- Floor, front and back of the hydraulic tank on a demolition machine; at least 25 L.
- Datum: centre of the tank's footprint on the deck; x forward, y left, z up.
- Two end walls, 368 mm wide, close it at y ±250. At the deck they bend outward into feet, with an outer radius of 7.5 mm.
- A lid frame lies on its upper edges at z 175. The frame is 372 × 516 mm outside and 316 × 460 mm inside.
- Pipe stubs pass through the floor: one of 56 mm diameter at (0, −136), and two of 32 mm at (−100, 128) and (−65, 222).
- The deck has an opening under the tank, from x −170 to 150 and y ±170, and a hole of 46 mm diameter round the stub at (−65, 222).
- Room: x from −200 to 220.
- Load: oil, and 0.1 bar inside.
- 150 a year.

Three walls from one sheet leave no seam along the floor's long edges, where a leak would be hardest to find. The shell is a U of 3 mm S235, laser-cut with its holes and bent twice.

It is 360 mm long outside, 4 mm less at each edge than the end walls, which gives their fillet welds a ledge. Along the floor the end walls curve away into their feet, which leaves a gap of 1.5 mm at the floor's upper face. That seam is welded from inside, before the lid frame goes on, so that no bead lifts the tank off the deck. At 500 mm wide and 175 mm high it encloses about 30 L.

The floor over the deck opening is the weakest panel. Air and oil press with about 0.0115 MPa, so across 320 mm the stress is 0.0115 × 320² / 8 ÷ (3² / 6) = 98 MPa, well below the steel's yield of 235. No ribs are needed to trap dirt. The stub holes are 0.4 mm over size, so the stubs drop in for welding.

The part in CadQuery (millimetres):

```python
"""Tank shell, in the machine's coordinates: the brief's datum is at (-300, 0, 405)."""

import cadquery as cq

WELD_GAP = 0.4
TUB_TOP = 397
TOP_T = 8
FLOOR_Z = TUB_TOP + TOP_T
TANK_XS = (-480, -120)
TANK_Y = 250
TANK_TOP = 580
TANK_T = 3
BEND_R = 1.5 * TANK_T
SUCTION_AT = (-300, -136)
SUCTION_D = 56
DRAIN_AT = (-400, 128)
OUTLET_AT = (-365, 222)
DRAIN_D = 32

width = TANK_XS[1] - TANK_XS[0]
height = TANK_TOP - FLOOR_Z
mid_x = sum(TANK_XS) / 2

inside = (
    cq.Workplane("XY", origin=(mid_x, 0, FLOOR_Z + TANK_T))
    .box(width - 2 * TANK_T, 2 * TANK_Y, height - TANK_T, centered=(True, True, False))
    .edges("|Y and <Z")
    .fillet(BEND_R)
)

shell = (
    cq.Workplane("XY", origin=(mid_x, 0, FLOOR_Z))
    .box(width, 2 * TANK_Y, height, centered=(True, True, False))
    .edges("|Y and <Z")
    .fillet(BEND_R + TANK_T)
    .cut(inside)
    .copyWorkplane(cq.Workplane("XY", origin=(0, 0, TANK_TOP)))
    .pushPoints([SUCTION_AT])
    .hole(SUCTION_D + WELD_GAP)
    .pushPoints([DRAIN_AT, OUTLET_AT])
    .hole(DRAIN_D + WELD_GAP)
)

result = shell
```
